- What it does: carries compressed air across the gap between two plates that a robot couples and parts about 300 times a day.
- Datum: lower face of the upper plate, mm. The plate has a 14 mm bore, 6 deep, on the line of an 8 mm air passage.
- Lower plate: its face ends 1.5 below the datum. In it, on the same axis, is a 90° conical seat, 17 across at the mouth, leading to an 8 mm drilling.
- Air at 7 bar; the clear bore must be at least 6 mm.
- The plates close squarely and are held at the 1.5 gap by other parts.
- Oil mist, dust and coolant splash.
- A fitter must be able to change it by hand, without tools.
- 6,400 a year.

Sealing on a cone, changing by hand and 6,400 pieces a year lead to one moulded piece of nitrile rubber, which stands oil.

The shank is 14.5 mm for the 14 mm bore, so it grips by its own squeeze and pulls out by hand. A 0.8 mm chamfer starts it. An 18 mm rim, 1.2 mm at its thickest, sets the depth against the plate and stays inside the 1.5 gap. The squeeze lengthens the shank by up to 0.2 mm, so one as long as the bore is deep, 6 mm, could meet the floor and keep the rim from seating. At 5.5 mm long it stays at least 0.3 mm clear.

What pulls out by hand can also be blown out. With the plates closed the seat holds the bushing, but 7 bar on the end of the shank, a ring of 14 by 8 mm, pushes with up to 73 N, more than the squeeze can hold. The air must be shut off and vented before the plates part.

Below the rim the nose is 13 mm across and reaches 5.5 mm down. Its last 1.5 mm is a 45° cone parallel to the seat. With the plates closed, cone and seat overlap by 0.5 mm, and that squeeze makes the seal.

The bore is moulded at 8 mm, matching the passage and leaving a 2.5 mm wall in the nose, which thins to 1 mm at the tip. Fitted, it closes to about 7.0 mm in the shank (√(14² - 14.5² + 8²)) and 6.2 mm at the top of the cone, where the seat squeezes the nose from 13 to 12 mm (√(12² - 13² + 8²)), if no rubber moves lengthwise. Both clear the 6 mm needed, the second by only 0.2 mm. The mould parts at the back of the rim, so no flash lies on the sealing cone.

The model, in OpenSCAD:

```openscad
// Port bushing.

$fn = 96;

AIR_D = 8;
RUBBER_D = 14;
RUBBER_DEPTH = 6;
RUBBER_TIGHT = 0.5;
RUBBER_SHORT = 0.5;  // keeps the squeezed shank off the floor of its bore, so that the rim seats
RUBBER_RIM_D = 18;
RUBBER_RIM_H = 1.2;
RUBBER_EDGE = 0.8;
NOSE_D = 13;
NOSE_H = 5.5;
NOSE_CONE = 1.5;  // the cone matches the seat, which squeezes it by 0.5

shank = RUBBER_D + RUBBER_TIGHT;
top = RUBBER_DEPTH - RUBBER_SHORT;

// A solid of revolution about Z, from corners [diameter, z].
module turned(profile) {
    rotate_extrude()
        polygon([for (corner = profile) [corner[0] / 2, corner[1]]]);
}

turned([
    [AIR_D, -NOSE_H],
    [NOSE_D - 2 * NOSE_CONE, -NOSE_H],
    [NOSE_D, NOSE_CONE - NOSE_H],
    [NOSE_D, -RUBBER_RIM_H],
    [RUBBER_RIM_D, -RUBBER_EDGE],
    [RUBBER_RIM_D, 0],
    [shank, 0],
    [shank, top - RUBBER_EDGE],
    [shank - 2 * RUBBER_EDGE, top],
    [AIR_D, top]
]);
```
